- Job: surround the service opening above a pass box's front door, behind a removable front panel.
- Datum: cabinet front face, mid-width, door head. The space is 530 wide between posts and 524 high; a door frame stands 35 deep.
- The panel's back is 1.5 deep. A gasket, 502 square outside and 8 wide, centred 262 up, fills the next 4 mm and pushes back with 400 N.
- Angles behind the panel reach 240 to each side and from 21.2 to 493 up. The panel lifts 9 to come off; allow 2 mm round them at the sides and top.
- A fan plate 466 wide, centred 7.5 left, must pass.
- Three M4 screws rise through the head at -165, 0 and 165, 15 deep, inside sleeves of 8 bore.
- The door's top hinge, pivot 250 left and 8 deep, brings 900 N. Its M5 screws, (left, deep) 224.5, 14.5; 224.5, 27; 244, 27, enter a loose tapped plate above, set 1.5 either way.
- 600 yearly.

The opening's size follows from what moves through it. The panel's angles are 480 wide, and 2 mm at each side makes 484. Their top is at 493; lifted by 9 and with 2 to spare, it needs 504. An opening 484 square from 20 to 504 up gives both along its straight edges. The fan plate, off centre by 7.5, still clears the left edge by 1.5.

The opening's corners have a radius of 2. A radius of 5 leaves the angles' square corners only 0.76 at the top with the panel lifted, and 0.16 at the bottom with it seated, so a slight shift sideways makes them catch. With 2 they have 2 at the top and 1.2 at the bottom.

I fold the frame as a pan from 1.2 mm 304, laser cut. Its face lies 5.5 behind the cabinet's face: 1.5 of panel and 4 of squeezed gasket. What remains round the opening is 23 wide at the sides and 20 above and below, enough for the 8 mm gasket, which starts 1 mm from the edge. Four flanges, 29.5 deep, stiffen this narrow rim and give edges to weld.

The lower flange is the door's head. Its three 8 mm holes match the sleeves. The hinge holes are also 8, so the M5 screws can shift 1.5 with their tapped plate, and two 6 mm holes take the plug welds that fix it.

The part in CadQuery (millimetres):

```python
"""Panel frame. Welded in behind the front panel; fan plate and blower pass its opening.

The origin lies on the cabinet's front face at mid-width, 262 above the door head; y points up and z out of the cabinet.
"""

import cadquery as cq

WIDTH = 610
HEIGHT = 1100
T = 1.2  # cabinet sheet, bent at an inside radius of one thickness
PLATE_T = 1.5  # front panel
POST = 40
RECESS = 35
HEAD_Z = 576  # underside of the upper panels
CORNER_RELIEF, CORNER_GAP = 2 * T + 0.6, 0.15  # of folded pans, closed by the corner weld
DOORWAY_W = WIDTH - 2 * POST
PANEL_H = HEIGHT - HEAD_Z
OPENING_R = 2  # small, so that the square corners of the panel's angles pass
PANEL_GAP = 4
PANEL_SETBACK = PLATE_T + PANEL_GAP
PANEL_OPENING = 484
PANEL_SCREWS_X, PANEL_SCREW_DEPTH = (-165, 0, 165), 15  # they pull it down from under the doorway's head
PANEL_REST = (8, 12, 20)
HINGE_CLEARANCE = 8
PLUG_WELDS, PLUG_WELD_D = [(-252, 16), (-238, 16)], 6  # they fix each backing once it is set, and are ground flush under the hinge plate
HINGE_SCREWS = [(-224.5, 14.5), (-224.5, 27), (-244, 27)]  # x and depth in the doorway, clear of the open door
BOTH = (-1, 1)


def pair(span, about=(0, 0)):
    return [(about[0] + i * span / 2, about[1]) for i in BOTH]


PANEL_HOLES = [(x, -PANEL_SCREW_DEPTH) for x in PANEL_SCREWS_X]


def channel(plane, w, leg):
    """Channel section with its back on y = 0 and its legs toward -y."""
    return (
        cq.Workplane(plane)
        .moveTo(w / 2, -leg)
        .vLineTo(-2 * T)
        .tangentArcPoint((-2 * T, 2 * T))
        .hLineTo(2 * T - w / 2)
        .tangentArcPoint((-2 * T, -2 * T))
        .vLineTo(-leg)
        .hLine(T)
        .vLineTo(-2 * T)
        .tangentArcPoint((T, T))
        .hLineTo(w / 2 - 2 * T)
        .tangentArcPoint((T, -T))
        .vLineTo(-leg)
        .close()
    )


def pan(w, h, deep):
    """Sheet pan with its face on z = 0 and four walls toward -z; the corners are relieved."""
    tray = cq.Workplane("XY")
    for plane, across, along in (("XZ", w, h), ("YZ", h, w)):
        sheet = channel(plane, across, deep).extrude(along / 2 - 2 * T, both=True)
        walls = (
            cq.Workplane(plane)
            .pushPoints(pair(across - T, (0, -(CORNER_RELIEF + deep) / 2)))
            .rect(T, deep - CORNER_RELIEF)
            .extrude(along / 2 - T - CORNER_GAP, both=True)
        )
        tray = tray.add(sheet) if not tray.solids().vals() else tray.union(sheet)
        tray = tray.union(walls)
    return tray


def wall_holes(points, diameter):
    """Cutters through the pan's wall at -y."""
    return (
        cq.Workplane("XZ", origin=(0, -PANEL_H / 2, 0))
        .pushPoints(points)
        .circle(diameter / 2)
        .extrude(-T)
    )


def upper_pan(hand, setback=0):
    """Pan over a doorway; the cabinet's face lies on z = 0. Hand is 1 where the hinge lies to the left from outside."""
    return (
        pan(DOORWAY_W, PANEL_H, RECESS - setback)
        .translate((0, 0, -setback))
        .cut(wall_holes([(hand * x, -deep) for x, deep in HINGE_SCREWS], HINGE_CLEARANCE))
        .cut(wall_holes([(hand * x, -deep) for x, deep in PLUG_WELDS], PLUG_WELD_D))
    )


opening = (
    cq.Workplane("XY")
    .rect(PANEL_OPENING, PANEL_OPENING)
    .extrude(-RECESS)
    .edges("|Z")
    .fillet(OPENING_R)
)

result = (
    upper_pan(1, PANEL_SETBACK)
    .cut(opening)
    .cut(wall_holes(PANEL_HOLES, PANEL_REST[0]))
)
```
